The standing foot of a 600 kg handling robot; 400 a year, in a wet plant. Origin: swing axis at the mounting plane, x to the rear, sizes in mm.

- Below: eight M20 screws, in pairs 90 apart at radius 462 on the diagonals; two 20 mm pins at radius 443, at 45° and 225°.
- Above: swing reducer, body 470 from z = 190 up, flange 550 seated at z = 245, 18 M16 on 510. Its old grease must drain.
- Centre: a turning 105 mm cable pipe ends at z = 164, in a 105 × 130 × 12 seal.
- Rear: socket panel 400 × 170 at x = 420, centred at z = 91, six M6 at 0 and ±186 across, ±77.5 high. Leads run from it to the pipe.
- A 60 mm stop pin at x = 365, hit sideways near z = 280 with up to 200 kN.
- Moving parts pass above z = 250 outside radius 320.
- Tilting moment: about 100 kNm in a crash.

The leads need a hollow underneath, the reducer a deep well, and the crash moment a wide foot. One sand casting in ductile iron gives all three, and 400 a year pay for the pattern.

The body is a bell with walls of about 25 mm. A 22 mm floor closes the well and holds the pipe's seal. Four ribbed feet spread the screws: 100 kNm pulls at most about 54 kN on each of the worst loaded, well within an M20's preload. Only a pad under each foot is milled; the rest of the underside stands 5 mm clear.

The stop pin is pressed 70 mm deep into a boss that ribs tie to the bell and to the panel's frame. The boss ends at z = 240, 10 mm under the moving parts. A 350 × 140 mm window behind the panel lets the leads in. A drilled way leads from the well to a drain screw in the side.

The part in CadQuery (millimetres):

```python
"""Base."""

import math
import cadquery as cq

STOCK = 4
DRAFT = 1.5
LEAD_IN = 0.8
LARGE_PLAY = 0.2
TIGHT = 0.06
PITCH = {4: 0.7, 6: 1, 8: 1.25, 10: 1.5, 12: 1.75, 16: 2, 20: 2.5}
FOOT_R, FOOT_H, FOOT_REACH, FOOT_W, BASE_TOP, BASE_FLOOR, BASE_CEILING = 420, 40, 505, 190, 245, 180, 158
ANCHOR_R = 462
ANCHOR_APART = 90
FOOT_RELIEF = 5
PANEL_X = 420
PANEL_Z = 91
PANEL_W = 400
PANEL_H = 170
WINDOW_W = 350
WINDOW_H = 140
STRIKER_R = 365
STRIKER_D = 60
STRIKER_DEPTH = 70
STRIKER_SEAT = 240
SWING_CASE = 470
SWING_PCD = 510
PIPE_D = 105
PIPE_SEAL = (105, 130, 12)


def polar(r, angle, centre=(0, 0)):
    return centre[0] + r * math.cos(math.radians(angle)), centre[1] + r * math.sin(math.radians(angle))


def circle_of(pcd, count, first=0):
    return [polar(pcd / 2, first + 360 * k / count) for k in range(count)]


def facing(way, x=0, y=0, z=0):
    """The plane through a point that looks along an axis."""
    normal = tuple((way[1] == axis) * int(way[0] + "1") for axis in "XYZ")
    return cq.Plane((x, y, z), (0, 1, 0) if way[1] == "X" else (1, 0, 0), normal)


def pad(w, h, r):
    return cq.Sketch().rect(w, h).vertices().fillet(r)


def spin(half_section, plane):
    """Revolves a half section (r, z) about a plane's normal."""
    return (
        cq.Workplane(cq.Plane(plane.origin, plane.xDir, plane.yDir * -1))
        .polyline(half_section).close()
        .revolve(360, (0, 0, 0), (0, 1, 0))
    )


def bore(face, d, high, lead=0):
    """Round cut on its floor; lead: height of the lead-in."""
    r = d / 2
    outer = [(r, lead - LEAD_IN), (r + LEAD_IN, high)] if lead else [(r, high)]
    return spin([(0, 0), (r, 0), *outer, (0, high)], face)


def drilled(d, depth, how):
    """The drill's diameter, and how deep it goes at full diameter."""
    if how == "tap":
        return round(d - PITCH[d] + 0.001, 1), depth + 3 * PITCH[d]
    return {"through": (d, depth + 1), "hand ream": (d - 0.25, depth), "blind": (d, depth), "sink": (d, depth)}[how]


def holes(face, spots, d, depth, how="through"):
    """Holes from their mouth: through, blind, tap, hand ream, sink."""
    drill, deep = drilled(d, depth, how)
    point = drill / 2 * math.tan(math.radians({"sink": 0, "blind": 31, "hand ream": 31}.get(how, 20)))
    step = [(drill / 2, -depth), (d / 2, -depth)] if drill < d else []
    section = list(dict.fromkeys([(0, -deep - point), (drill / 2, -deep), *step, (d / 2, 0), (0, 0)]))
    tool = spin(section, cq.Plane.XY()).val()
    return cq.Workplane(face).pushPoints(spots).eachpoint(lambda loc: tool.moved(loc), True)


FOOT_PADS = circle_of(2 * FOOT_REACH - 124, 4, 45)
ANCHORS = [polar(ANCHOR_APART / 2, foot + way, polar(ANCHOR_R, foot)) for foot in (45, 135, 225, 315) for way in (90, -90)]
PANEL_SCREWS = [(x * (PANEL_W / 2 - 14), y * (PANEL_H + WINDOW_H) / 4) for x in (-1, 0, 1) for y in (-1, 1)]
SWING_CASE_SCREWS = circle_of(SWING_PCD, 18)
PANEL_FACE = facing("+X", PANEL_X, 0, PANEL_Z)
# J1's old grease leaves from the well under the reducer
SWING_DRAIN = cq.Plane((0, -296, 231), (1, 0, 0), (0, -math.cos(math.radians(35)), math.sin(math.radians(35))))


def base_room():
    """The hollow under the base, and the window behind the connector panel."""
    half = (
        cq.Sketch()
        .polygon([(0, FOOT_RELIEF), (374, FOOT_RELIEF), (360, 144), (272, 190), (256, BASE_CEILING), (0, BASE_CEILING), (0, FOOT_RELIEF)])
        .vertices(cq.NearestToPointSelector((360, 144))).fillet(65).reset()
        .vertices(cq.NearestToPointSelector((272, 190))).fillet(10).reset()
        .vertices(cq.NearestToPointSelector((256, BASE_CEILING))).fillet(10).reset()
    )
    ledge = cq.Workplane("XY", origin=(330, 0, PANEL_Z + WINDOW_H / 2)).box(200, 110, 40, centered=(True, True, False))
    window = cq.Workplane(facing("+X", 280, 0, PANEL_Z)).placeSketch(pad(WINDOW_W, WINDOW_H, 8)).extrude(PANEL_X + STOCK - 280)
    return cq.Workplane("XZ").placeSketch(half).revolve(360, (0, 0, 0), (0, 1, 0)).cut(ledge).union(window)


def base_skin():
    # the foot: a disc with four lobes
    foot = (
        cq.Sketch()
        .circle(FOOT_R)
        .rect(2 * FOOT_REACH, FOOT_W, 45)
        .rect(2 * FOOT_REACH, FOOT_W, 135)
        .clean()
        .reset()
        .vertices()
        .filter(lambda v: abs(v.Center().y) > 1)
        .fillet(50)
        .reset()
    )
    base = cq.Workplane("XY", origin=(0, 0, FOOT_RELIEF)).placeSketch(foot).extrude(FOOT_H - FOOT_RELIEF, taper=DRAFT)
    foot_pad = (
        cq.Workplane(facing("-Z", FOOT_REACH - 62, 0, FOOT_RELIEF))
        .placeSketch(pad(116, 170, 46))
        .extrude(FOOT_RELIEF + STOCK, taper=DRAFT)
    )
    for turn in (45, 135, 225, 315):
        base = base.union(foot_pad.rotate((0, 0, 0), (0, 0, 1), turn))

    # the bell
    bell = (
        cq.Sketch()
        .polygon([(0, 20), (398, 20), (384, 160), (286, 212), (284, BASE_TOP + STOCK), (0, BASE_TOP + STOCK), (0, 20)])
        .vertices(cq.NearestToPointSelector((384, 160))).fillet(90).reset()
        .vertices(cq.NearestToPointSelector((286, 212))).fillet(15).reset()
    )
    base = base.union(cq.Workplane("XZ").placeSketch(bell).revolve(360, (0, 0, 0), (0, 1, 0)))

    # the ribs
    rib = (
        cq.Workplane("XY", origin=(0, 0, FOOT_H))
        .polyline([(340, -12), (490, -12), (490, 12), (340, 12)]).close()
        .workplane(offset=110)
        .polyline([(340, -8), (365, -8), (365, 8), (340, 8)]).close()
        .loft()
    )
    for turn in (45, 135, 225, 315):
        base = base.union(rib.rotate((0, 0, 0), (0, 0, 1), turn))

    # the panel's block, and the striker's column on its roof
    base = base.union(
        cq.Workplane(facing("+X", 280, 0, PANEL_Z)).placeSketch(pad(PANEL_W + 6, PANEL_H, 10)).extrude(PANEL_X + STOCK - 280)
    )
    roof = PANEL_Z + PANEL_H / 2 - 2
    base = base.union(
        cq.Workplane("XY", origin=(STRIKER_R, 0, roof)).circle(STRIKER_D / 2 + 24).extrude(STRIKER_SEAT + STOCK - roof, taper=DRAFT)
    )
    base = base.union(
        cq.Workplane("XY", origin=(STRIKER_R, 0, roof))
        .rect(34, PANEL_W - 12)
        .workplane(offset=STRIKER_SEAT - 2 - roof)
        .rect(30, 150)
        .loft()
    )
    base = base.union(cq.Workplane("XY", origin=(305, 0, roof)).placeSketch(pad(80, 48, 4)).extrude(62, taper=DRAFT))
    base = base.cut(
        cq.Workplane(facing("-Z", STRIKER_R, 0, STRIKER_SEAT + STOCK))
        .circle(STRIKER_D / 2 - 3)
        .extrude(STRIKER_DEPTH + STOCK / 2, taper=DRAFT)
    )

    # the boss of the grease drain
    upper, lower = (SWING_DRAIN.toWorldCoords((0, 13 * s, 0)) for s in (1, -1))
    boss = [
        cq.Wire.makePolygon([cq.Vector(x, y, z) for x, y in ((-half, front), (half, front), (half, -270), (-half, -270))], close=True)
        for half, front, z in ((18, lower.y - 2, 185), (16.5, lower.y, lower.z), (15.5, upper.y, upper.z))
        for y in (front,)
    ] if False else [
        cq.Wire.makePolygon(
            [cq.Vector(-half, y, z), cq.Vector(half, y, z), cq.Vector(half, -270, z), cq.Vector(-half, -270, z)], close=True
        )
        for half, y, z in ((18, lower.y - 2, 185), (16.5, lower.y, lower.z), (15.5, upper.y, upper.z))
    ]
    base = base.union(cq.Workplane(obj=cq.Solid.makeLoft(boss, True)))

    # the well
    well = SWING_CASE / 2 - STOCK
    return base.cut(
        spin(
            [(0, BASE_CEILING), (PIPE_D / 2 + 5, BASE_CEILING), (PIPE_D / 2 + 6, BASE_FLOOR),
             (well - 2, BASE_FLOOR), (well, BASE_TOP + STOCK), (0, BASE_TOP + STOCK)],
            cq.Plane.XY(),
        )
    )


base = base_skin().cut(base_room())

# feet
for at in FOOT_PADS:
    base = base.cut(bore(facing("-Z", *at), 190, STOCK))

base = (
    base
    # reducer seat and pilot
    .cut(bore(facing("+Z", z=BASE_TOP), 580, STOCK))
    .cut(bore(facing("+Z", z=BASE_TOP - 58), SWING_CASE + LARGE_PLAY, 58, lead=58))
    # seal seat
    .cut(bore(facing("+Z", z=BASE_FLOOR - 13), PIPE_SEAL[1] - TIGHT, 13, lead=13))
    # anchor counterbores and holes
    .cut(holes(facing("+Z", z=FOOT_H), ANCHORS, 38, 5, "sink"))
    .cut(holes(facing("-Z"), ANCHORS, 24, FOOT_H))
    # reducer threads
    .cut(holes(facing("+Z", z=BASE_TOP), SWING_CASE_SCREWS, 16, 34, "tap"))
    # panel seat and threads
    .cut(cq.Workplane(PANEL_FACE).placeSketch(pad(PANEL_W + 30, PANEL_H + 30, 11)).extrude(STOCK))
    .cut(holes(PANEL_FACE, PANEL_SCREWS, 6, 15, "tap"))
    # dowel holes
    .cut(holes(facing("-Z"), FOOT_PADS[1::2], 20, 26, "hand ream"))
    # striker boss and seat
    .cut(bore(facing("+Z", STRIKER_R, 0, STRIKER_SEAT), STRIKER_D + 52, STOCK))
    .cut(bore(facing("+Z", STRIKER_R, 0, STRIKER_SEAT - STRIKER_DEPTH), STRIKER_D, STRIKER_DEPTH, lead=STRIKER_DEPTH))
    # grease outlet and way
    .cut(holes(SWING_DRAIN, [(0, 0)], 12, 20, "tap"))
    .cut(holes(SWING_DRAIN, [(0, 0)], 10, 84, "blind"))
    # one of the two marks that stand in line when their axis is at zero; the encoder's index does the rest
    .cut(holes(facing("+Y", 0, 285.5, 234), [(0, 0)], 4, 3, "blind"))
)

result = base
```
